Level plate that ties an underwater vehicle together. x forward, y to port from the vehicle's centre, z up from the plate's underside. Seawater; 30 a year.
- Upright plates bear on its edges at y = ±134, with M5 screws at x = ±75, ±215 and 5 mm pins at x = ±100, all at z = 6.5.
- A float lies flat on top: M4 screws at (−159, ±120), (±110, ±101), (134, ±101), (198, ±101). Its hollow floods from below and drains at (0, ±97).
- Four thrusters beneath at (±176, ±108), each on four M3 in a 19 mm square turned 30° (port bow clockwise, others mirrored).
- Tow shackles, 6 mm pins, 12.6 mm inside, at (−267, ±89): 490 N each, 26° inward of aft.
- Leads with 16 mm plugs pass near (±146, ±42); others rise aft of x = −200 within 45 of the centreline.
- Lead clips below: (−213, ±71), (−170, ±66.5), (61.5, ±110).
- Two hull clamps below, 20 mm wide, at x = ±85: their round tops reach z = 0 on the centreline, and rise 2.4 mm when slackened to free the hull.

Seawater and 30 a year point to HDPE sheet, routed: it doesn't corrode, weighs nothing in water and needs no tooling. I take 12 mm. That enters the 12.6 mm shackles and holds M5 cross dowels, 10 mm high, in pockets with a 1.5 mm floor, which puts their threads at z = 6.5. The side screws pull on steel this way, not on threads in the plastic's edge. Pins pressed 8 mm into each edge take the shear.

The stern runs out in two tails for the shackles, with a notch between them for the rising leads. Each shackle pin presses with 490 / (6 x 12) = 6.8 MPa, about a quarter of HDPE's yield.

A window of 196 x 128 floods the float's hollow, and two 22 mm holes drain it. The hull clamps rise into the same window, whose ends clear them by 3 mm. Four windows of 38 x 20 pass the plugs. The thrusters' screws are countersunk from above, because the float lies flat on them. The float's own screws go into M4 inserts in 5.9 mm holes.

The model, in build123d:

```python
"""Deck. Carries the centre float, the level thrusters and, in its two tails, the bridle."""

import math
from build123d import *

CLEAR = {2: 2.4, 3: 3.4, 4: 4.5, 5: 5.5, 6: 6.6}
SINK = {2.5: 4.7, 3: 6.72, 4: 8.96, 5: 11.2}  # countersunk heads, ISO 10642
PLATE_T = 10
DECK_T = 12
INNER_Y = 134
POD_Y = INNER_Y + PLATE_T
DECK_Z = 190
DOWEL_L = 10
DOWEL_IN = 11
EDGE_HOLE = 17
DOWEL_POCKET, DOWEL_FLOOR = 10.2, 1.5  # a dowel stands on its pocket's floor, with its thread level with the screw
JOINT_Z = DOWEL_FLOOR + DOWEL_L / 2
PIN_IN = 8
PIN_GRIP = 4.9
DECK_PIN_X, KEEL_PIN_X = (-100, 100), (-20, 120)
DECK_SCREW_X = (-215, -75, 75, 215)
SPARE_D = 3.4
DECK_HALF = [(207, 0), (204, 42), (235, 66), (235, INNER_Y), (-238, INNER_Y), (-295, 110), (-295, 76), (-196, 48), (-196, 0)]
DECK_CORNER_R = 8
EYE_X, EYE_Y, EYE_D = -267, 89, 6.5  # bridle holes
TAIL_SPARES, TAIL_TIE = [(-249, 84), (-283, 92)], (-237, 96)
DRAIN_Y, DRAIN_D = 97, 22
LEAD_WINDOW, LEAD_WINDOW_Y, LEAD_WINDOW_AFT, DECK_WINDOW = (38, 20), 39, 11, (196, 128, 20)
TIE_X, TIE_Y, TIE_HOLE_D = (-115, 110), (36.5, 61.5), 5  # for cable ties
CLIP_REACH = 8
CLIP_PILOT, LAMP_CLIP, LOOP_ANGLE, LOOP_CLIP = 3, (-170, 56), 255, 30  # a thruster's lead leaves its nose at this angle, and is clipped so far on
BOW_CLIP = (72, 110)  # where a lamp's lead is clipped as it comes under the deck, out of the propellers' reach
DUCT_X = 146
DUCT_Y = 188
BROW_AT = (170, 101)
FLOAT_SCREWS = [(x, side * y) for x, y in ((-159, 120), (-110, 101), (110, 101), (134, 101)) for side in (1, -1)]
BROW_SCREWS = [(198, side * BROW_AT[1]) for side in (1, -1)]
INSERT_HOLE = 5.9
PAD_X = DUCT_Y - POD_Y
PAD_PITCH = 19
PAD_HOLES = [(a * PAD_PITCH / 2, b * PAD_PITCH / 2) for a in (1, -1) for b in (1, -1)]
LEAD_Z = 22
LEVEL_X, LEVEL_Y, LEVEL_ANGLE = 176, 108, 30  # at this angle the stern jets pass outboard of the hull's plugs
LEVEL_Z = DECK_Z - PAD_X
THRUSTER_LEAD, SMALL_LEAD = 6, 5
HANG = (Align.CENTER, Align.CENTER, Align.MAX)


def both(half):
    """A plan outline from its port half."""
    return half + [(x, -y) for x, y in half[-2:0:-1]]


def polar(radius, angle):
    return radius * math.cos(math.radians(angle)), radius * math.sin(math.radians(angle))


def facing(at, way):
    """The place on a face at this point, z out of the face."""
    return Location(Plane(origin=at, z_dir=way))


def on(z, spots):
    return Locations(*[(x, y, z) for x, y in spots])


def bore(d, depth):
    Cylinder(d / 2, depth, align=HANG, mode=Mode.SUBTRACT)


def sunk(m, depth, d=None):
    """A clearance hole for a countersunk screw."""
    bore(d or CLEAR[m], depth)
    Cone(0.1, SINK[m] / 2, SINK[m] / 2 - 0.1, align=HANG, mode=Mode.SUBTRACT)


def edge_joints(xs, y, way):
    """Screws or pins in a level plate's edge at y, which faces this way: (x, edge, way)."""
    return [(x, y, way) for x in xs]


DECK_JOINTS = edge_joints(DECK_SCREW_X, INNER_Y, 1) + edge_joints(DECK_SCREW_X, -INNER_Y, -1)
DECK_PINS, KEEL_PINS = [edge_joints(xs, INNER_Y, 1) + edge_joints(xs, -INNER_Y, -1) for xs in (DECK_PIN_X, KEEL_PIN_X)]


def dowel_spots(joints):
    return [(x, y - way * DOWEL_IN) for x, y, way in joints]


def edge_holes(joints):
    return [facing((x, y, JOINT_Z), (0, way, 0)) for x, y, way in joints]


def dowel_holes(joints, pins):
    with on(DECK_T, dowel_spots(joints)):
        bore(DOWEL_POCKET, DECK_T - DOWEL_FLOOR)
    with Locations(*edge_holes(joints)):
        bore(CLEAR[5], EDGE_HOLE)
    with Locations(*edge_holes(pins)):
        bore(PIN_GRIP, PIN_IN)


CORNERS = [(1, 1), (1, -1), (-1, 1), (-1, -1)]  # port bow, starboard bow, port stern, starboard stern
LEVEL = [Location(Plane((a * LEVEL_X, b * LEVEL_Y, LEVEL_Z), (0, 0, 1), (a * polar(1, LEVEL_ANGLE)[0], -b * polar(1, LEVEL_ANGLE)[1], 0))) for a, b in CORNERS]
DECK_PAD_HOLES = [tuple((place * Pos(PAD_X, a, b)).position)[:2] for place in LEVEL for a, b in PAD_HOLES]
LEAD_WINDOWS = [(a * DUCT_X - LEAD_WINDOW_AFT, b * LEAD_WINDOW_Y) for a, b in CORNERS]
DRAINS, EYES = [(0, side * DRAIN_Y) for side in (1, -1)], [(EYE_X, side * EYE_Y) for side in (1, -1)]
TIE_HOLES = [(x, side * y) for x, y in [TAIL_TIE, *[(x, y) for x in TIE_X for y in TIE_Y]] for side in (1, -1)]
TAIL_HOLES = [(x, side * y) for x, y in TAIL_SPARES for side in (1, -1)]
LOOP_ROOT = tuple((LEVEL[2] * Pos(Z=LEAD_Z)).position)[:2]


def under_deck(spot, angle):
    """The places of a port and a starboard clip, whose legs point this way from the lead."""
    x, y = polar(1, angle)
    return [Location(Plane((spot[0], side * spot[1], DECK_Z), (x, side * y, 0), (0, 0, -1))) for side in (1, -1)]


def along_loop(length):
    return tuple(a + b for a, b in zip(LOOP_ROOT, polar(length, LOOP_ANGLE)))


LOOP_CLIPS, LAMP_CLIPS = under_deck(along_loop(LOOP_CLIP), LOOP_ANGLE - 90), under_deck(LAMP_CLIP, 90) + under_deck(BOW_CLIP, 180)
CLIP_HOLES = [tuple((place * Pos(d / 2 + CLIP_REACH, 0)).position)[:2] for clips, d in ((LOOP_CLIPS, THRUSTER_LEAD), (LAMP_CLIPS, SMALL_LEAD)) for place in clips]

with BuildPart() as p:
    with BuildSketch() as s:
        Polygon(*both(DECK_HALF), align=None)
        fillet([v for v in s.vertices() if 1 < abs(v.Y) < INNER_Y - 1], DECK_CORNER_R)
        with Locations(*LEAD_WINDOWS):
            RectangleRounded(*LEAD_WINDOW, 6, mode=Mode.SUBTRACT)
        RectangleRounded(*DECK_WINDOW, mode=Mode.SUBTRACT)
    extrude(amount=DECK_T)
    dowel_holes(DECK_JOINTS, DECK_PINS)
    for spots, d in ((DRAINS, DRAIN_D), (EYES, EYE_D), (TAIL_HOLES, SPARE_D), (TIE_HOLES, TIE_HOLE_D), (CLIP_HOLES, CLIP_PILOT), (FLOAT_SCREWS + BROW_SCREWS, INSERT_HOLE)):
        with on(DECK_T, spots):
            bore(d, DECK_T)
    with on(DECK_T, DECK_PAD_HOLES):
        sunk(3, DECK_T)

result = p.part
```
